Warm air leaves our bench instrument through the right flank of its cover, and this panel must let it out while keeping fingers away from the inside. It needs at least 6 cm² of free passage.

Measure y forward from the cover's rear and z up from the bench. The panel's outline has corners at (268, 105), (335, 105), (351, 42) and (283, 40), rounded to 7 mm. The cover is 4 mm thick. Its rebate is 2 mm deep with an outline 0.4 mm larger; the hole inside it is 3 mm smaller all round.

The panel continues the cover's curved face. That face stands 127.2, 123.8 and 116 mm from the mid-plane at z 15, 85 and 165. It draws in by 0, 1.5, 6.5 and 14 mm at y 250, 300, 340 and 372.

The face is wiped with ethanol and dilute bleach. We build 1,000 a year.

A straight slot wide enough for the air would give a direct way in, so each of the seven louvres is two grooves that overlap by only about 0.5 mm. One runs 4 mm deep from outside, the other from inside to 2 mm below the face. Both are about 3 mm wide, and they are staggered by 2.5 mm. Air turns the corner through a throat of about 2.1 mm; over some 50 mm of length, seven make 7 cm².

The grooves draw straight out of either face, so the panel can be reaction-cast in polyurethane without slides. Parallel sides 4 mm deep would drag on the tool, so each side has 1° of draft: over 4 mm a groove widens by 0.14 mm toward its mouth. As the face curves, all grooves are 3 mm wide at one plane, 119 mm from the mid-plane, and between 2.8 and 3.3 mm elsewhere. Where one groove of a pair is narrower the other is wider, so they overlap as much everywhere, and the throat gets no smaller. The edges of the flange and of the thick middle have 1° too, narrowing inward. At 1,000 a year an aluminium tool is enough. Paint matches it to the cover.

The middle is 6 mm thick to hold both sets of grooves. Round it a flange 1.9 mm thick lies in the 2 mm rebate and leaves 0.1 mm for glue. The thick middle clears the hole by at least 0.3 mm.

CAD program (CadQuery, mm):

```python
"""Right vent."""

from math import atan2, degrees, hypot
import cadquery as cq

HALF = 104
WALL = 4
BOND = 0.1
SHOULDER_R = 18
FLANK = [(15, 127.2), (85, 123.8), (165, 116)]  # z, half width
FLANK_TUCK = [(100, 0), (190, 0), (250, 0), (300, 1.5), (340, 6.5), (372, 14), (400, 24)]  # y, drawn in by
ROOF = [(-10, 160), (75, 159), (165, 155.5), (240, 150), (303, 141.5), (344, 129), (366, 108), (379, 70), (387, 20)]  # y, z
ROOF_SWEEP = 20  # the nose falls back by this at the flanks
VENT = [(268, 105), (335, 105), (351, 42), (283, 40)]  # y, z
VENT_R = 7
DRAFT = 1  # degrees a side
VENT_T, VENT_SLOTS, VENT_PITCH, VENT_SLOT, VENT_STAGGER = 2, 7, 8.6, (53, 3), 2.5


def shifted(points, by):
    """The points of a curve, moved to its right."""
    moved = []
    for k, (u, v) in enumerate(points):
        (u0, v0), (u1, v1) = points[max(k - 1, 0)], points[min(k + 1, len(points) - 1)]
        du, dv = u1 - u0, v1 - v0
        length = hypot(du, dv)
        moved.append((u + by * dv / length, v - by * du / length))
    return moved


def flank_body(inset):
    sections = []
    for z, half in FLANK:
        side = [(half - inset, inset), *shifted([(half - tuck, y) for y, tuck in FLANK_TUCK], -inset)]
        mirrored = [(-x, y) for x, y in reversed(side)]
        sections.append(
            cq.Workplane("XY", origin=(0, 0, z))
            .spline(side)
            .lineTo(*mirrored[0])
            .spline(mirrored)
            .close()
            .val()
        )
    return cq.Workplane(obj=cq.Solid.makeLoft(sections))


def roof_body(rows):
    sections = []
    for x, sweep_back in ((-130, ROOF_SWEEP), (0, 0), (130, ROOF_SWEEP)):
        line = [(y - sweep_back * (max(y, 0) / ROOF[-1][0]) ** 2, z) for y, z in rows]
        sections.append(
            cq.Workplane("YZ", origin=(x, 0, 0))
            .spline(line)
            .lineTo(line[0][0], line[-1][1])
            .close()
            .val()
        )
    return cq.Workplane(obj=cq.Solid.makeLoft(sections))


def hull(inset=0):
    """The cover's outer body, or the body that lies inset under it."""
    body = flank_body(inset).intersect(roof_body(shifted(ROOF, inset)))
    shoulders = sorted(body.edges().vals(), key=lambda e: e.Length())[-2:]
    return body.newObject(shoulders).fillet(SHOULDER_R - inset)


def vent_prism(side, inset):
    """It has its full outline at the cover's widest, and narrows inward."""
    return (
        cq.Workplane("YZ", origin=(side * FLANK[0][1], 0, 0))
        .polyline(VENT)
        .close()
        .offset2D(-VENT_R)
        .offset2D(VENT_R - inset, "arc")  # rounds the corners
        .extrude(-side * 30, taper=DRAFT)
    )


def louvres(side, shift, way):
    """Grooves that widen outward (way 1) or inward (way -1); halfway along they measure VENT_SLOT."""
    y, z = (sum(v) / 4 for v in zip(*VENT))
    lean = degrees(atan2(VENT[0][1] - VENT[3][1], VENT[0][0] - VENT[3][0]))
    less = 2 * 15 * DRAFT / degrees(1)  # two sides' draft over 15 mm
    return (
        cq.Workplane("YZ", origin=(side * (HALF + 15 - 15 * way), 0, 0))
        .center(y + shift, z)
        .rarray(VENT_PITCH, 1, VENT_SLOTS, 1)
        .slot2D(VENT_SLOT[0] - less, VENT_SLOT[1] - less, lean)
        .extrude(side * way * 30, taper=-DRAFT)
    )


side = -1

panel = (
    vent_prism(side, BOND)
    .intersect(hull())
    .cut(hull(VENT_T - BOND).cut(vent_prism(side, 3.3)))
    .cut(hull(WALL + VENT_T))
    .cut(louvres(side, VENT_STAGGER / 2, 1).cut(hull(WALL)))
    .cut(louvres(side, -VENT_STAGGER / 2, -1).intersect(hull(VENT_T)))
)

result = panel
```
